- Job: a lever in an air gripper. A piston pushes its top outward, and its lower end presses a rubber pad inward on a moulded part.
- Datum: pivot axis, x outward, z up.
- Pivot: 3 mm dowel, in two bushes 4.5 mm outside and 3 mm long.
- Body: slot 9 mm wide, floor at x -6, top end at z 10.5; outer face at x 6. The slot floor must stop the finger after 10° of closing.
- Piston: flat face at x 1.5 when open, axis at z 19, in a 14 mm bore that widens from x 4 to a 15 mm mouth at x 6; moves out 3.4 mm.
- Return spring: 6 mm across, at z -8, from x -10.5; 18 mm long when open, 16.5 mm closed.
- Pad: back 22.5 x 27 mm at x 13, centred on z -36, with four headed studs on 12 x 14 mm; necks 3.6 x 1.8 mm, heads 5.2 mm.
- Load: 92 N from the piston, 37 N at the pad's lower end; knocks.
- Room: out to x 20.
- 2,000 a year.

All the work happens in one plane, so the finger is one profile milled from 6061-T6 flat bar, then thinned to 8.85 mm where it runs in the slot. Hard anodising protects the sliding faces.

- The nose has a 6 mm radius centred at z 20. It rolls and slides on the piston from 1 mm above its axis to 0.6 mm below.
- The neck starts at x 6.5, half a millimetre off the body, and is 3.5 mm thick: 92 × 11.2 / 18 mm³ = 57 MPa.
- The heel is cut at 10°, so it meets the slot floor flat.
- A 6.4 mm pocket reaches x 7.5 to take the 18 mm spring. The heel is forked to swing past it, and a small cone guides a drooping spring end in.
- A 45° crank carries the load out to a 22.5 x 27 x 4 mm plate. Its inside corner with the heel, at x 0, z -12.5, has a 4.5 mm radius, like the neck's, because a cutter milling the profile can't make a sharp one; the 0.15 mm of metal that this leaves touches nothing.
- The stud holes are 3.6 mm, counterbored 5.8 mm and 2 mm deep, so the 1.8 mm necks stretch and hold the pad tight.

The model, in CadQuery:

```python
"""Finger."""

from math import cos, radians, sin, sqrt, tan
import cadquery as cq

EDGE_BREAK = 0.3
PIVOT_R = 14.5  # from the gripper's axis, as is SLOT_FLOOR_R
PIVOT_Z = 12.5  # above the body's underside
SLOT_W = 9
SLOT_FLOOR_R = 8.5  # stops the closed finger
FINGER_PLAY = 0.15
FINGER_W = SLOT_W - FINGER_PLAY
BACK_X = 10
SHOULDER_Z, SHOULDER_R = 14, 15
TAIL_TOP, TAIL_ANGLE = 24, 32
TAIL_X = 6.5  # the tail's neck stands just off the body
THROAT_Z = 14.5  # where the neck turns in to the nose, inside the bore's mouth
NOSE_X, NOSE_Z, NOSE_R = 7.5, 20, 6  # centre and radius of the nose, which bears from 1 above the piston's axis to 0.6 below it
CHIN_Z, CHIN_R = 17.5, 2
BOSS_X, BOSS_TOP, BOSS_R = -4.5, 3, 3
WAIST_Z = 5
CLOSE = 10  # its swing, at whose end the heel lies flat on the slot's floor
HEEL_R = 0.5
CRANK_Z, CRANK_ANGLE, CRANK_R, KNUCKLE_R = -9.5, 45, 8, 5
UNDER_ANGLE = 29
INSIDE_R = 4.5
PLATE_X, PLATE_T = 13, 4
PLATE_W, PLATE_H = 22.5, 27
PLATE_NECK_R = 3
TIP_Z = -49.5
PAD_Z = TIP_Z + PLATE_H / 2
STUD_PITCH_Y, STUD_PITCH_Z = 12, 14
STUD_D = 3.6
STUD_BORE_D, STUD_BORE_DEPTH = 5.8, 2
BUSH_D = 4.5
SPRING_DROP = 8  # below the pivot
SPRING_SEAT_D = 6.4
SPRING_FLOOR_X = 7.5  # its seat in the finger
SPRING_LEAD = 0.5  # chamfer of that seat
FORK_X = 1  # the heel is forked as far as this x, to swing past the spring
RAMP_D, RAMP_DROP = 5.8, 1.7  # a cone in the fork's floor lifts the spring's free end into the seat


def round_corner(sketch, point, radius):
    """Fillet the corner of a sketch that lies nearest to a point."""
    nearest = cq.selectors.NearestToPointSelector((*point, 0))
    return sketch.reset().vertices(nearest).fillet(radius).reset()


def finger_profile():
    """The finger seen along its pivot, its chin still sharp."""
    outer_x = PLATE_X + PLATE_T
    knuckle = (outer_x, CRANK_Z - (outer_x - BACK_X) * tan(radians(CRANK_ANGLE)))
    armpit = (PLATE_X, -PIVOT_Z - PLATE_X * tan(radians(UNDER_ANGLE)))
    tail_tip = (BACK_X - (TAIL_TOP - SHOULDER_Z) * tan(radians(TAIL_ANGLE)), TAIL_TOP)
    nose_top = (NOSE_X - sqrt(NOSE_R**2 - (TAIL_TOP - NOSE_Z) ** 2), TAIL_TOP)
    chin = (NOSE_X - sqrt(NOSE_R**2 - (NOSE_Z - CHIN_Z) ** 2), CHIN_Z)
    shoulder, crank = (BACK_X, SHOULDER_Z), (BACK_X, CRANK_Z)
    throat, waist, boss = (TAIL_X, THROAT_Z), (TAIL_X, WAIST_Z), (BOSS_X, BOSS_TOP)
    floor_x, swing = SLOT_FLOOR_R - PIVOT_R, radians(CLOSE)
    heel_top = (BOSS_X, (floor_x - BOSS_X * cos(swing)) / sin(swing))
    heel = ((floor_x + PIVOT_Z * sin(swing)) / cos(swing), -PIVOT_Z)
    arch = (0, -PIVOT_Z)
    points = [chin, throat, waist, boss, heel_top, heel, arch, armpit, (PLATE_X, TIP_Z), (outer_x, TIP_Z), knuckle, crank, shoulder, tail_tip, nose_top]
    profile = cq.Sketch()
    for start, end in zip(points, points[1:]):
        profile.segment(start, end)
    profile.arc(nose_top, (NOSE_X - NOSE_R, NOSE_Z), chin).assemble()
    for point, radius in ((shoulder, SHOULDER_R), (crank, CRANK_R), (knuckle, KNUCKLE_R), (armpit, INSIDE_R), (arch, INSIDE_R), (heel, HEEL_R), (boss, BOSS_R), (waist, INSIDE_R), (throat, INSIDE_R)):
        round_corner(profile, point, radius)
    return profile


def front_profile():
    """The finger seen from the front: thinned to the slot's width above the plate."""
    plate_top = TIP_Z + PLATE_H
    right = [(PLATE_W / 2, TIP_Z), (PLATE_W / 2, plate_top), (FINGER_W / 2, plate_top), (FINGER_W / 2, TAIL_TOP)]
    left = [(-y, z) for y, z in reversed(right)]
    front = cq.Sketch().polygon([*right, *left, right[0]])
    for side in (-1, 1):
        round_corner(front, (side * FINGER_W / 2, plate_top), PLATE_NECK_R)
    return front


finger = cq.Workplane("XZ").placeSketch(finger_profile()).extrude(PLATE_W / 2, both=True)

# Thinned to the slot's width above the plate
front = cq.Workplane("YZ").placeSketch(front_profile()).extrude(PLATE_X + PLATE_T, both=True)
finger = finger.intersect(front)

# Rounded chin, under the nose
chin_edge = cq.selectors.NearestToPointSelector((NOSE_X - NOSE_R, 0, CHIN_Z))
finger = finger.edges(chin_edge).fillet(CHIN_R)

# Seat of the bushes, and stud holes
for side in ("XZ", "ZX"):
    finger = (
        finger.copyWorkplane(cq.Workplane(side).workplane(offset=FINGER_W / 2))
        .cskHole(BUSH_D, BUSH_D + 2 * EDGE_BREAK, 90, FINGER_W / 2)
    )
finger = (
    finger.copyWorkplane(cq.Workplane("ZY", origin=(PLATE_X, 0, PAD_Z)))
    .rarray(STUD_PITCH_Z, STUD_PITCH_Y, 2, 2)
    .cskHole(STUD_D, STUD_D + 2 * EDGE_BREAK, 90, PLATE_T)
    .copyWorkplane(cq.Workplane("YZ", origin=(PLATE_X + PLATE_T, 0, PAD_Z)))
    .rarray(STUD_PITCH_Y, STUD_PITCH_Z, 2, 2)
    .circle(STUD_BORE_D / 2)
    .cutBlind(-STUD_BORE_DEPTH)
)

# Spring seat, and the fork in the heel with its ramp
finger = (
    finger.copyWorkplane(cq.Workplane("ZY", origin=(BOSS_X, 0, -SPRING_DROP)))
    .cskHole(SPRING_SEAT_D, SPRING_SEAT_D + 2 * SPRING_LEAD, 90, SPRING_FLOOR_X - BOSS_X)
)
fork = (
    cq.Workplane("YZ", origin=(BOSS_X, 0, -SPRING_DROP))
    .center(0, -PIVOT_Z / 2)
    .rect(SPRING_SEAT_D, PIVOT_Z)
    .extrude(FORK_X - BOSS_X)
)
ramp_plane = cq.Plane.named("YZ", origin=(FORK_X, 0, -SPRING_DROP - RAMP_DROP))
ramp = cq.Solid.makeCone(RAMP_D / 2, 0, RAMP_D / 2).moved(ramp_plane.location)
finger = finger.cut(fork).cut(cq.Workplane(obj=ramp))

result = finger
```
